- Job: carries acid or ultrapure water between two tubes in line and a third at 90 degrees, and seats their flared ends.
- Datum: the point where the axes cross. Nose tips stand at 53.5 mm on both run legs and 44.5 mm on the branch.
- Flared tubes: inside 20 mm (run) and 13.5 mm (branch), with 45 degree cones, reaching 13 mm back from the tips. Tube bores are 15.9 and 9.55 mm; steps up to 0.1 mm a side.
- Nuts: female 1 1/8-12 UNF and 13/16-16 UN. Their mouths stand at 24.4 and 20.7 mm when clamped, and may advance 2 mm.
- Loads: 758 kPa at 24 C; clamping up to 710 N (run) and 670 N (branch). Service to 175 C.
- Noses within ±0.05 mm, without seams.
- 20,000 a year, from a fluoropolymer moulder with lathes; solid walls up to 5.6 mm.

Hot acid and 20,000 a year lead to moulded PFA. Shrinkage alone could miss ±0.05 mm, so noses and bores are turned afterwards.

The noses are 15 mm long, which keeps a 13 mm flare 2 mm clear of the thread. Bores of 16.0 and 9.6 mm leave steps of 0.05 mm a side or less. The run's nose wall is then 2 mm and carries 0.758 x (10² + 8²) / (10² - 8²) = 3.5 MPa of hoop stress.

Each thread runs out on a short collar, behind the nut's furthest position. Mould halves parting in the plane of the three axes can form all three threads.

The wall under the run thread's roots is 4.9 mm. A 5 mm sprue opposite the branch packs it. A solid boss there would make 5.8 mm, so a ring-shaped well surrounds the sprue's stub. A 1.5 mm fillet blends the branch into the run.

The model, in CadQuery:

```python
"""Tee body."""

import cadquery as cq
from math import ceil, radians, tan

IN = 25.4


class RUN:
    bore = 16  # flush with the tube's bore
    neck = 24
    collar = 25.7
    collar_at = 19
    thread = 1.125 * IN  # 1 1/8-12 UNF; its last turn runs out on the collar
    pitch = IN / 12
    nose = 20  # the size of the 3/4 in flaring mandrel (Flaretek pattern), and so of the cuff's bore
    nose_at = 38.5
    tip_at = 53.5


class BRANCH:
    bore = 9.6  # flush with the tube's bore
    neck = 16.5
    collar = 18.5
    collar_at = 15
    thread = 13 / 16 * IN  # 13/16-16 UN
    pitch = IN / 16
    nose = 13.5  # the size of the 1/2 in flaring mandrel (Flaretek pattern), and so of the cuff's bore
    nose_at = 29.5
    tip_at = 44.5


CONE = 45  # nose tip and nut shoulder, from the axis, as on the mandrel
THREAD_FLANK = 30
THREAD_FLAT = 1 / 8  # in pitches, at the roots and at the body's crest
PAST_ROOT = 0.2  # the lead-in chamfers end beyond the roots
COLLAR_LENGTH = 1.2
TIP_LAND = 0.2  # the seal begins at the bore's edge
NOSE_ROUND = 0.3  # leads the cuff on
NOSE_ROOT = 0.8
NECK_FILLET = 1.5
BOSS_D = 9
BOSS_HEIGHT = 1.8
BOSS_EDGE = 0.6
WELL_D = 7  # cores the boss out round the sprue
SPRUE_D = 5  # about as thick as the wall under the threads, which it packs
SPRUE_STUB = 2.3  # what is left when it is clipped off
WELL_DRAFT = 2
STEP_ROOT = 0.4
RIBS = 12
# turn z onto each leg
TO_LEFT = cq.Location((0, 0, 0), (0, 1, 0), -90)
TO_RIGHT = cq.Location((0, 0, 0), (0, 1, 0), 90)
TO_FRONT = cq.Location((0, 0, 0), (1, 0, 0), 90) * cq.Location((0, 0, 0), (0, 0, 1), 180 / RIBS)


def slope(angle):
    return tan(radians(angle))


def thread_depth(port, flat=THREAD_FLAT):
    """From the major diameter down to this flat."""
    return (1 - THREAD_FLAT - flat) / 2 * port.pitch / slope(THREAD_FLANK)


def lead_in(port):
    return thread_depth(port) + PAST_ROOT


def thread_at(port):
    """The crest of the thread's last turn, whose flank rises from the collar."""
    return port.collar_at + COLLAR_LENGTH + (port.thread - port.collar) / 2 * slope(THREAD_FLANK)


def cone_at(port, radius):
    """Where the nose's cone has this radius."""
    return port.tip_at - (radius - port.bore / 2 - TIP_LAND) / slope(CONE)


def port_section(port, back_to_back=False):
    """Half the outline of one leg, along x, or of two legs back to back."""
    nose_end, root = (cone_at(port, port.nose / 2), port.nose / 2), (port.nose_at, port.nose / 2)
    thread_step, collar_step = (port.collar_at + COLLAR_LENGTH, port.collar / 2), (port.collar_at, port.neck / 2)
    outline = [
        (port.tip_at, 0),
        (port.tip_at, port.bore / 2 + TIP_LAND), nose_end, root,  # sealing cone and nose
        (port.nose_at, port.thread / 2 - lead_in(port)),  # lead-in
        (port.nose_at - lead_in(port), port.thread / 2), (thread_at(port), port.thread / 2),  # thread
        thread_step, (port.collar_at, port.collar / 2),  # collar
        collar_step,
    ]
    if back_to_back:
        outline += [(-x, y) for x, y in reversed(outline)]
    else:
        outline += [(0, port.neck / 2), (0, 0)]  # neck
    section = cq.Sketch().polygon([*outline, outline[0]])
    for side in (1, -1) if back_to_back else (1,):
        for (x, y), radius in ((nose_end, NOSE_ROUND), (root, NOSE_ROOT), (collar_step, STEP_ROOT)):
            corner = cq.selectors.NearestToPointSelector((side * x, y, 0))
            section = section.reset().vertices(corner).fillet(radius)
    return section.reset()


def thread_groove(port, radius, opens):
    """One turn about z, with its floor on this radius; it opens outward (1) or inward (-1)."""
    height, narrow = thread_depth(port) + 0.1, THREAD_FLAT * port.pitch / 2
    top, wide = radius + opens * height, narrow + height * slope(THREAD_FLANK)
    helix = cq.Wire.makeHelix(port.pitch, port.pitch, radius)
    return (
        cq.Workplane("XZ")
        .polyline([(radius, narrow), (top, wide), (top, -wide), (radius, -narrow)])
        .close()
        .sweep(helix, isFrenet=True)
        .val()
    )


# Run
body = cq.Workplane("XY").placeSketch(port_section(RUN, back_to_back=True)).revolve(360, (0, 0, 0), (1, 0, 0))

# Branch, blended into the run
branch = (
    cq.Workplane(cq.Plane((0, 0, 0), (0, -1, 0), (0, 0, 1)))
    .placeSketch(port_section(BRANCH))
    .revolve(360, (0, 0, 0), (1, 0, 0))
)
body = body.union(branch).edges("%BSPLINE").fillet(NECK_FILLET)

# Gate boss
boss = cq.Workplane("ZX").circle(BOSS_D / 2).extrude(RUN.neck / 2 + BOSS_HEIGHT)
body = (
    body.union(boss)
    .edges("%BSPLINE")
    .filter(lambda e: e.Center().y > 0)
    .fillet(STEP_ROOT)
)
body = body.faces(">Y").edges().fillet(BOSS_EDGE)
well_floor = (0, RUN.neck / 2, 0)
well = cq.Workplane("ZX", origin=well_floor).circle(WELL_D / 2).extrude(BOSS_HEIGHT, taper=-WELL_DRAFT)
sprue = cq.Workplane("ZX", origin=well_floor).circle(SPRUE_D / 2).extrude(SPRUE_STUB, taper=WELL_DRAFT)
body = body.cut(well).union(sprue)

# Threads
for port, facing in ((RUN, TO_LEFT), (RUN, TO_RIGHT), (BRANCH, TO_FRONT)):
    groove = thread_groove(port, port.thread / 2 - thread_depth(port), 1)
    for turn in range(ceil((port.nose_at - port.collar_at) / port.pitch)):
        body = body.cut(groove.moved(facing * cq.Location((0, 0, port.collar_at + turn * port.pitch))))

# Bores
body = body.cut(cq.Workplane("YZ").circle(RUN.bore / 2).extrude(RUN.tip_at, both=True))
body = body.cut(cq.Workplane("XZ").circle(BRANCH.bore / 2).extrude(BRANCH.tip_at))

result = body
```
